An air-cleaning robot seals its filter by screwing it upward. This column is the fixed nut of that jack. Heights are from the deck it stands on.

- Deck: 5 mm thick, two 6.6 mm holes 13 mm either side of the axis, M6 × 20 screws from below.
- Spindle: steel, M20 × 2.5, with a 40 mm shank under a 60 mm flange. The flange rests on the column at 84 mm when lowered, and rises 10 mm in use.
- A shoulder screw hangs from the spindle's tip: shoulder 8 × 30 mm, head 13 mm across and 5.5 mm high. The column must stop it after 11.5 mm of rise.
- Load: 580 N down in use. A hard pull on the hand wheel can put about 7 kN on the stop.
- Used a few times a year, in dry air.
- 200 columns a year.

Everything lies on one axis except two screw holes, so the column is turned from 40 mm 6061-T6 bar and tapped for those in a jig. It is 84 mm long, as the lowered flange requires.

The M20 bore goes 48 mm down, 8 mm deeper than the shank. With the filter raised, 30 mm of thread still holds, one and a half diameters.

From below, a 14 mm recess takes the shoulder screw's head. It is 25.5 mm deep, so its roof meets the head after exactly 11.5 mm. Between recess and thread stays a web of 10.5 mm with a 9 mm hole for the shoulder. At 7 kN the head presses on 69 mm², about 100 MPa, which the alloy bears. That force runs from web to thread within the column, so the deck does not feel it.

The M6 threads are 20 mm deep, with 3 mm of wall to the recess and 4 mm to the outside.

The model, in FreeCAD:

```python
"""Lift column. The limit screw's head rises in its recess, whose roof stops the jack before a hand can crush the filter or bend the frame."""

import math
import FreeCAD as App
import Part
from FreeCAD import Vector

DECK_T = 5
SHELF_Z, SHELF_T = 90, 6
PILLAR_L = 104
BASE_DECK_Z = SHELF_Z + SHELF_T + PILLAR_L
NECK_L = 92
DRUM_DECK_Z = BASE_DECK_Z + DECK_T + NECK_L
DRUM_FLOOR_Z = DRUM_DECK_Z + DECK_T
BULKHEAD_Z = 696
GUARD_Z = BULKHEAD_Z - DECK_T
CLEAR = {3: 3.4, 4: 4.5, 5: 5.5, 6: 6.6, 8: 9}
FILTER_H = 271
FILTER_RIM_H = 6
FILTER_Z = GUARD_Z - FILTER_RIM_H - FILTER_H
LIFT = 10
LIFT_THREAD = 20
THRUST_H = 4
SEAT_Z = FILTER_Z - DECK_T
FLANGE_T = 4
SHANK_L = 40
SPINDLE_Z = SEAT_Z - THRUST_H - DECK_T - FLANGE_T
COLUMN_D, COLUMN_L, COLUMN_SCREW_X = 40, SPINDLE_Z - LIFT - DRUM_FLOOR_Z, 13
LIMIT_D = 8
LIMIT_L = 30
LIMIT_HEAD = (13, 5.5)
OVERTRAVEL = 1.5  # the jack's stop lies this far past the filter's seating, for the frame's give and a short filter


def polar(r, azimuth):
    return (r * math.cos(math.radians(azimuth)), r * math.sin(math.radians(azimuth)))


def pair(centre, half, azimuth=0):
    dx, dy = polar(half, azimuth)
    return [(centre[0] + s * dx, centre[1] + s * dy) for s in (1, -1)]


COLUMN_SCREWS = pair((0, 0), COLUMN_SCREW_X, 90)


def disc(d, z0, z1, at=(0, 0)):
    return Part.makeCylinder(d / 2, z1 - z0, Vector(at[0], at[1], z0))


TAP_DEPTH = {3: 10, 4: 11, 5: 15, 6: 20, 8: 22}
COLUMN_BORE = SHANK_L + 8
RECESS_D, RECESS_DEPTH = LIMIT_HEAD[0] + 1, COLUMN_L + LIFT + OVERTRAVEL - SHANK_L - LIMIT_L

part = disc(COLUMN_D, 0, COLUMN_L)
part = part.makeChamfer(0.5, [e for e in part.Edges if isinstance(e.Curve, Part.Circle)])
part = part.cut(disc(LIFT_THREAD, COLUMN_L - COLUMN_BORE, COLUMN_L))
part = part.cut(disc(RECESS_D, 0, RECESS_DEPTH))
part = part.cut(disc(CLEAR[LIMIT_D], 0, COLUMN_L))
for point in COLUMN_SCREWS:
    part = part.cut(disc(6, 0, TAP_DEPTH[6], point))

result = part
Part.show(result)
```
